- Hides the back half of a robot's neck and keeps fingers out of its moving parts.
- Datum: the top of the chest's roof plate, at the seam with the front neck cover. The seam runs straight across.
- Fixing: two M3 threads in the plate, 20 mm behind the seam and 73 mm to either side. The chest shell later hides everything beyond 67 mm from the middle.
- Inside: servos and brackets turn 60° either way about an upright axis 10 mm ahead of the seam, and sweep a radius of about 40 mm while the head is level. When it leans back, its arm sweeps 47 mm, about 130 mm over the plate. A few thin cables run beside them.
- Above: the helmet's rear edge is about 125 mm over the plate when the head is level, and the head nods 40° down and 20° back.
- It carries no load but a hand's push.
- 100 a year.

At 100 a year, a thin curved shell with no load is a print: PA12 powder, filled and painted dark.

The wall is 2.5 mm. The shell is 126 mm wide at the plate and narrows to about 100 mm higher up. Its back runs 43 to 48 mm behind the seam, so about 50 mm is left from the turning axis to the inner wall, 10 mm more than the mechanism sweeps while the head is level. The cables use that gap. When the head leans right back and turns, its arm sweeps 47 mm near the shell's top edge. A back that kept narrowing would leave it 1 mm there, which a hand's push closes. So the back widens again from 72 mm above the plate, to 47 mm behind the seam at its top, and the arm has about 5 mm or more all round.

The top edge slopes from 101 mm above the plate at the seam to about 141 mm at the back, so the shell ends inside the helmet and no gap shows while the head is level. With the head 40° down, the helmet's rear edge stands 27 mm above the shell, and fingers could reach the mechanism. So a gaiter of stretch fabric joins the shell's top edge to the helmet, from seam to seam. It is 50 mm high at rest and must stretch to 100 mm, as the two edges lie about 97 mm apart at the back when the head leans right back and turns 60°. Its lower hem is glued to the outside of the shell, where the top 10 mm stays unpainted. Its upper hem has hook tape, and is pressed in last, with the head nodded down. The helmet's designer is asked for a 15 mm strip of loop tape inside the helmet's rear edge.

The screws lie outside the neck, so two feet, 2.5 mm thick, reach out to them. The chest shell covers them afterwards. The shell stops 0.3 mm short of the seam plane, which is half of the joint.

The part in build123d (millimetres):

```python
"""Nape cover. The roof plate's top is at z = 58, the seam at x = 0, and the robot faces +x."""

import math
from bisect import bisect
from functools import cache
from itertools import accumulate
from types import SimpleNamespace as Sizes
from build123d import *

CLEAR = {2: 2.4, 2.5: 2.9, 3: 3.4, 4: 4.5, 5: 5.5, 6: 6.6, 8: 9, 10: 11}  # ISO 273
BULKHEAD = Sizes(x=48, t=8, y=140, foot=104, top=52, foot_screws=(-70, 0, 70), side_screws=(-24, 24), top_screws=(-85, 85), cover_z=-88)
ROOF = Sizes(y=128, t=6, eye=114, post=18, covers=(47, 100), neck=(16, -20, 73))
SKIN = 2.5
SEAM = 0.6
NECK_ROWS = ((58, 63, -48, 50, 3.2), (80, 58, -46, 47, 2.7), (104, 53, -44, 52, 2.2), (130, 51, -43, 58, 2), (165, 50, -45, 58, 2), (205, 48, -47, 56, 2))  # the back widens again toward its top, clear of the head's arm
NECK_TOP = ((-60, 210), (10, 150), (80, 128))  # the gaiter is glued to the outside, along this edge
TOP, FRONT, SIDE = Plane.XY, Plane.YZ, Plane.XZ
UPRIGHT = Plane(origin=(0, 0, 0), x_dir=(0, 0, 1), z_dir=(1, 0, 0))
HANGING = (Align.CENTER, Align.CENTER, Align.MAX)
CUT = Mode.SUBTRACT
FAR = 400


def polar(r, angle):
    return r * math.cos(math.radians(angle)), r * math.sin(math.radians(angle))


def top(z):
    return TOP.offset(z)


def outline(*corners):
    """A face inside straight lines from corner to corner (x, y, radius)."""
    points = [Vector(c[0], c[1]) for c in corners]
    edges, stops = [], []
    for k, corner in enumerate(corners):
        p, r = points[k], corner[2] if len(corner) > 2 else 0
        a, b = (points[k - 1] - p).normalized(), (points[(k + 1) % len(points)] - p).normalized()
        half = math.radians(a.get_angle(b)) / 2
        run = r / math.tan(half)
        stops.append((p + a * run, p + (a + b).normalized() * (r / math.sin(half) - r) if r else None, p + b * run))
    for (first, middle, last), following in zip(stops, stops[1:] + stops[:1]):
        if middle is not None:
            edges.append(Edge.make_three_point_arc(first, middle, last))
        if (following[0] - last).length > 1e-6:
            edges.append(Edge.make_line(last, following[0]))
    return Face(Wire(edges))


def belt(*wheels):
    """A face inside a belt that runs anticlockwise round circles (x, y, radius); it passes outside a circle of negative radius."""
    spans, edges = [], []
    for (x0, y0, r0), (x1, y1, r1) in zip(wheels, wheels[1:] + wheels[:1]):
        angle = math.degrees(math.atan2(y1 - y0, x1 - x0) - math.acos((r0 - r1) / math.hypot(x1 - x0, y1 - y0)))
        spans.append((Vector(x0, y0) + polar(r0, angle), Vector(x1, y1) + polar(r1, angle), angle))
    for k, (x, y, r) in enumerate(wheels):
        before, after = spans[k - 1], spans[k]
        if r:
            sweep = (after[2] - before[2]) % 360 if r > 0 else -((before[2] - after[2]) % 360)
            edges.append(Edge.make_three_point_arc(before[1], Vector(x, y) + polar(r, before[2] + sweep / 2), after[0]))
        edges.append(Edge.make_line(after[0], after[1]))
    return Face(Wire(edges))


def oblong(x0, x1, y0, y1, r=0):
    return outline((x0, y0, r), (x1, y0, r), (x1, y1, r), (x0, y1, r))


def prism(plane, face, start, stop):
    return Solid.extrude(plane.offset(start) * face, plane.z_dir * (stop - start))


def slab(plane, face, start, stop, mode=Mode.ADD):
    """Extrudes a sketch between two heights above its plane."""
    extrude(plane.offset(start) * face, amount=stop - start, dir=plane.z_dir, mode=mode)


def across(face, half, mode=Mode.ADD):
    """Extrudes a side view to both sides."""
    slab(SIDE, face, -half, half, mode)


def drill(plane, points, d, depth):
    with Locations(*[plane * Pos(*p) for p in points]):
        Cylinder(d / 2, depth, align=HANGING, mode=CUT)


def section(x, y0, y1, z0, z1, n, draft=0):
    """The outline across X at x. n: 2 an ellipse, 3 full, 6 nearly square. With draft it is widest at the parting, and narrows by that angle."""
    y, half, mid, edges, taper = (y0 + y1) / 2, (y1 - y0) / 2, 0 if draft else (z0 + z1) / 2, [], math.tan(math.radians(draft))
    for high in (z1 - mid, z0 - mid):
        turns = [k * math.pi / 200 for k in range(201)]
        fine = [(y + half * math.copysign(abs(math.cos(t)) ** (2 / n), math.cos(t)), mid + high * (math.sin(t) ** (2 / n) if 0 < k < 200 else 0)) for k, t in enumerate(turns)]
        fine = [(y + (p - y) * (1 - taper * abs(q - mid) / half), q) for p, q in fine]
        run = [0, *accumulate(math.dist(a, b) for a, b in zip(fine, fine[1:]))]
        spots = [(bisect(run, s := run[-1] * k / 16) - 1, s) for k in range(1, 16)]
        points = [fine[0], *([p + (q - p) * (s - run[i]) / (run[i + 1] - run[i]) for p, q in zip(fine[i], fine[i + 1])] for i, s in spots), fine[-1]]
        ways = [Vector(0, -taper, math.copysign(1, way * high)) * (run[-1] / 16) for way in (1, -1)]
        edges.append(Edge.make_spline([Vector(x, *p) for p in points], ways, parameters=list(range(17)), scale=False))
    return Wire(edges)


def closing(row, depth, how, slope=0):
    """Rows that close the top over depth: a "dome", whose front may slope back, or "flat" with an edge of that radius."""
    x, y0, y1, z0, z1, n = row
    y, mid, rows = (y0 + y1) / 2, (z0 + z1) / 2, []
    for f in (1, 0.99, 0.97, 0.93, 0.87, 0.8, 0.7, 0.6, 0.5, 0.4, 0.3, 0.2, 0.12):
        fy = fz = f if how == "dome" else 1
        edge, rise = depth * (1 - f) * (how == "flat"), depth * math.sqrt(1 - f * f)
        rows.append((x - depth + rise, y + (y0 - y) * fy + edge, y + (y1 - y) * fy - edge, mid + (z0 - mid) * fz + edge, mid + (z1 - mid - slope * rise) * fz - edge, n))
    return rows


def even(rows):
    """Rows at even steps, on curves that pass through the given ones and never overshoot them."""
    steps = [math.hypot(b[0] - a[0], max(abs(v - u) for u, v in zip(a[1:5], b[1:5]))) for a, b in zip(rows, rows[1:])]
    rates = [[(v - u) / h for u, v in zip(a, b)] for a, b, h in zip(rows, rows[1:], steps)]
    slopes = [rates[0], *([2 * p * q / (p + q) if p * q > 0 else 0 for p, q in zip(a, b)] for a, b in zip(rates, rates[1:])), rates[-1]]
    out, count = [], min(max(round(sum(steps) / 11), 10), 28)
    for i in range(count):
        s, k = i * sum(steps) / (count - 1), 0
        while k < len(steps) - 1 and s > steps[k]:
            s, k = s - steps[k], k + 1
        t, h = s / steps[k], steps[k]
        out.append([(1 + 2 * t) * (1 - t) ** 2 * a + t * (1 - t) ** 2 * h * p + t * t * (3 - 2 * t) * b + t * t * (t - 1) * h * q for a, b, p, q in zip(rows[k], rows[k + 1], slopes[k], slopes[k + 1])])
    return out


@cache
def lofted(rows, wall=0.0, closed=None, draft=0):
    """A smooth upright solid through rows. closed: (depth, how) closes its top. With wall: the room inside, which runs past an open end."""
    rows = [(z, -half, half, back, front, n) for z, half, back, front, n in rows]
    if wall:
        near = [(rows[max(k - 1, 0)], rows[min(k + 1, len(rows) - 1)]) for k in range(len(rows))]
        rows = [(r[0], *(r[i] + wall * math.hypot(1, (b[i] - a[i]) / (b[0] - a[0])) * (1 if i % 2 else -1) for i in range(1, 5)), r[5]) for r, (a, b) in zip(rows, near)]
        rows[0], rows[-1] = (rows[0][0] - 1, *rows[0][1:]), (rows[-1][0] + (-wall if closed else 1), *rows[-1][1:])
    if closed:
        rows = rows[:-1] + closing(rows[-1], closed[0] - wall, *closed[1:])[:-3 if wall and draft else None]
    return Solid.make_loft([UPRIGHT * section(*row, draft) for row in even(rows)])


def half_of(way):
    """What is cut from a cover to leave its front (1) or back (-1) half."""
    return prism(FRONT, oblong(-FAR, FAR, -FAR, FAR), way * SEAM / 2, -way * FAR)


COVER_FLOOR = SKIN


def neck_screws(way):
    return [(ROOF.neck[way < 0], s * ROOF.neck[2]) for s in (1, -1)]


def neck_half(way):
    z = BULKHEAD.top + ROOF.t
    add(lofted(NECK_ROWS))
    for x, y in neck_screws(way):
        slab(TOP, belt((x, y, 6), (x, y * 0.7, 6)), z, z + COVER_FLOOR)
    add([lofted(NECK_ROWS, SKIN), half_of(way)], mode=CUT)
    across(outline(*NECK_TOP, (80, 220), (-60, 220)), FAR, CUT)
    drill(top(z + COVER_FLOOR), neck_screws(way), CLEAR[3], COVER_FLOOR)


with BuildPart() as cover:
    neck_half(-1)

result = cover.part
```
